A laboratory bath for -30 to 200 °C is cooled by boiling refrigerant inside its tank. Design the part that carries the refrigerant through the liquid. Datum: pump axis and inside of the tank floor, x forward, y sideways, z up.

- Take 400 W out of the bath at 20 °C.
- Refrigerant enters through the floor at x 7, y 82 and leaves through it at x 70, y 60. The floor is 1 mm thick with 9.6 mm holes.
- Both ends lie at z -103.8. Each takes an 8.0 mm spigot, 8 mm deep.
- Tank walls: x -63 and y ±125. The rack space starts at x 83.
- An upright well, x ±49 and y ±68, stays free so that pump and heater lift out.
- A stirring jet passes below z 22. The lowest liquid level is z 120.
- Pressure up to 18 bar, no leaks over the unit's life. Water, glycol or silicone oil outside.
- 2,000 a year.

The coil has to wrap round the pump well and stay under the liquid. One length of annealed 304 tube, bent on a CNC bender, does this with no joint between tubes in the bath.

It makes just under five rectangular turns, 112 × 164 mm on centres. About 2.7 m lies in the tank, so π × 9.5 mm × 2.7 m gives 0.08 m² of surface. The turns rise 14 mm each, which leaves 4.5 mm between them for liquid to pass. They fill z 26 to 106, above the jet and below the lowest level.

Refrigerant enters the lowest turn, so liquid stays in the coil and vapour leaves from the top. The outlet leg comes down 4.5 mm in front of the turns. Both legs are upright, so the coil drops straight into its two floor holes.

The tube is 9.5 × 0.7 mm. Its 8.1 mm bore is itself the brazing socket for an 8 mm spigot. At 18 bar the wall sees 1.8 × 9.5 / (2 × 0.7) = 12 MPa. Bends have a 19 mm radius, twice the diameter.

The model, in build123d:

```python
"""Evaporator coil. The origin is on the pump axis, level with the tube's two ends: 103.8 mm below the inside of the tank floor."""

from build123d import *

X = Vector(1, 0, 0)
Z = Vector(0, 0, 1)
PUMP_X = -115
TUBE = (9.5, 0.7, 19)
COIL_X, COIL_Y, COIL_Z, COIL_PITCH, COIL_TURNS, LEG_Z = 56, 82, 320, 14, 5, 185
COIL_IN = Vector(-108, COIL_Y)
COIL_OUT = Vector(-45, 60)
PUMP_AT = X * PUMP_X


def route(points, radius):
    with BuildLine() as line:
        FilletPolyline(*points, radius=radius)
    return line.wire()


def pipe(path, d, wall=None):
    with BuildPart() as p:
        with BuildSketch(Plane(path @ 0, z_dir=path % 0)):
            Circle(d / 2)
            if wall:
                Circle(d / 2 - wall, mode=Mode.SUBTRACT)
        sweep(path=path)
    return p.part


COIL_CORNERS = [PUMP_AT + (i * COIL_X, j * COIL_Y) for i, j in ((-1, 1), (-1, -1), (1, -1), (1, 1))] * COIL_TURNS
COIL_PLAN = [COIL_IN, *COIL_CORNERS[:-2], Vector(COIL_OUT.X, -COIL_Y), COIL_OUT]
COIL_PATH = [q - PUMP_AT for q in (COIL_IN, *[q + Z * (COIL_Z - LEG_Z + k * COIL_PITCH / 4) for k, q in enumerate(COIL_PLAN)], COIL_OUT)]
points = COIL_PATH
stock = TUBE

result = pipe(route(points, stock[2]), *stock[:2])
```
